A robot's column must turn a little more than half a turn either way and then stop dead. A dog on the column pushes a loose part over in a V of the fixed base. That part is needed, 200 a year.

- Datum: a level pivot screw, 16 mm in diameter, radial to the column. There are 20.5 mm under its head.
- The V's flanks lean 30° to either side of upright. They pass 18 mm from the pivot's axis and end 58 mm above it.
- The dog is 27 mm wide and hangs down to 91 mm above the pivot. Its lower corners are bevelled to 30° up to 102 mm, and its sides above that are upright.
- Coming from one side, the dog must tip the part over. Then it must be stopped by it.
- The drive's peak of 10 kN m acts at 235 mm radius, a push of 43 kN.
- In a harder crash this part should give way, not the castings.

The part should be the weak link, so I choose mild steel, laser-cut from 20 mm plate and zinc-plated. The V sets its width at 36 mm.

Its length comes from the tipping. The end is a round nose of 9 mm radius, 122 mm from the pivot. With the finger lying over, the nose's centre is 106 mm up, just above the dog's bevel. The dog's upright side therefore meets it and pushes level, with a 106 mm lever about the pivot.

Once tipped, the finger lies flat on the V and the dog's bevel lies flat on the finger. The level 43 kN become 49 kN square to the finger, about 24 mm beyond the V's end, or 1.2 kN m. The outer fibres then reach yield, but the full section holds 1.5 kN m before it folds. After a harder blow it is replaced by undoing one screw. The pivot hole has 0.5 mm of play, so the finger falls freely.

The part in CadQuery (millimetres):

```python
"""Stop finger, drawn lying flat: the pivot's axis is z, and x runs from the pivot to the nose."""

import math
import cadquery as cq

FINGER_L = 122
FINGER_W = 36
FINGER_T = 20
FINGER_PIN = 16
FINGER_NOSE = 9
FINGER_TAPER = 15

to_corner = math.atan2(FINGER_W / 2, -FINGER_TAPER) - math.acos(FINGER_NOSE / math.hypot(FINGER_W / 2, FINGER_TAPER))
along, across = FINGER_NOSE * math.cos(to_corner), FINGER_NOSE * math.sin(to_corner)

blank = (
    cq.Workplane("XY")
    .moveTo(0, -FINGER_W / 2)
    .lineTo(FINGER_L - FINGER_TAPER, -FINGER_W / 2)
    .lineTo(FINGER_L + along, -across)
    .threePointArc((FINGER_L + FINGER_NOSE, 0), (FINGER_L + along, across))
    .lineTo(FINGER_L - FINGER_TAPER, FINGER_W / 2)
    .lineTo(0, FINGER_W / 2)
    .threePointArc((-FINGER_W / 2, 0), (0, -FINGER_W / 2))
    .close()
    .extrude(FINGER_T)
)

result = blank.faces(">Z").workplane(origin=(0, 0, FINGER_T)).hole(FINGER_PIN + 0.5)
```
